This part forms one end of a book cart: two legs and the handle between them. Heights are from the legs' lower ends.

- A panel 280 mm wide fits between the legs, from 3 to 893 mm high.
- Three shelves butt on the legs' book-side faces and are welded there. They reach 8 mm across each leg from its inner edge, and need at least 5 mm of flat. Their front edges are at 41, 389 and 737 mm.
- A round plug, 21.5 mm across, enters each leg by 27.5 mm. Its 40 mm flange is welded to the leg's end.
- Hand room above the panel: at least 90 mm. Grip: at most 40 mm across in any direction. Top: at most 1,150 mm high.
- Loads: 250 N on the handle, square to the plane of the legs; 675 N up a leg; 53 Nm at a leg's end.
- Indoor use; 20,000 a year.

A handle joined to separate legs would put welds under the user's palm, so one tube makes all three. It is welded mild steel, 25 × 25 × 1.2 mm. Its 22.6 mm bore takes the plug, and it measures 33 mm across the corners, inside the grip limit. The 2.4 mm corner radius leaves 5.6 mm of flat under each shelf's 8 mm overlap.

Half of the 250 N push acts on each leg, 276 mm above the top shelf's front edge: 34.6 Nm over 820 mm³ gives 42 MPa. The 53 Nm at a leg's end gives 65 MPa.

Two draw bends over a mandrel share a 90 mm centre-line radius, 3.6 times the tube's depth. The 125 mm straight between them gives the bender's clamp its hold. The bends start 30 mm above the panel, so its sides meet straight legs. The handle's underside is at 1,001 mm, which leaves 108 mm for the hand.

The model, in CadQuery:

```python
"""Hoop. Two legs and the handle in one tube. Origin: midway between the legs' ends."""

import cadquery as cq

DEPTH = 330
HEIGHT = 1175
TUBE = 25
TUBE_WALL = 1.2
TUBE_R = 2.4  # corners of the section
HOOP_R = 90  # centre line of both bends
LEG_Y = (DEPTH - TUBE) / 2
FLANGE_T = 3
CASTOR_H = 146
LEG_Z = CASTOR_H + FLANGE_T
HOOP_H = HEIGHT - LEG_Z - TUBE / 2  # to the handle's centre line

path = (
    cq.Workplane("YZ")
    .moveTo(-LEG_Y, 0)
    .lineTo(-LEG_Y, HOOP_H - HOOP_R)
    .tangentArcPoint((HOOP_R, HOOP_R))
    .lineTo(LEG_Y - HOOP_R, HOOP_H)
    .tangentArcPoint((HOOP_R, -HOOP_R))
    .lineTo(LEG_Y, 0)
    .wire()
)


def bar(size, radius):
    """Solid square bar with rounded corners, along the path."""
    return (
        cq.Workplane("XY", origin=(0, -LEG_Y, 0))
        .sketch()
        .rect(size, size)
        .vertices()
        .fillet(radius)
        .finalize()
        .sweep(path)
    )


hoop = bar(TUBE, TUBE_R).cut(bar(TUBE - 2 * TUBE_WALL, TUBE_R - TUBE_WALL))

result = hoop
```
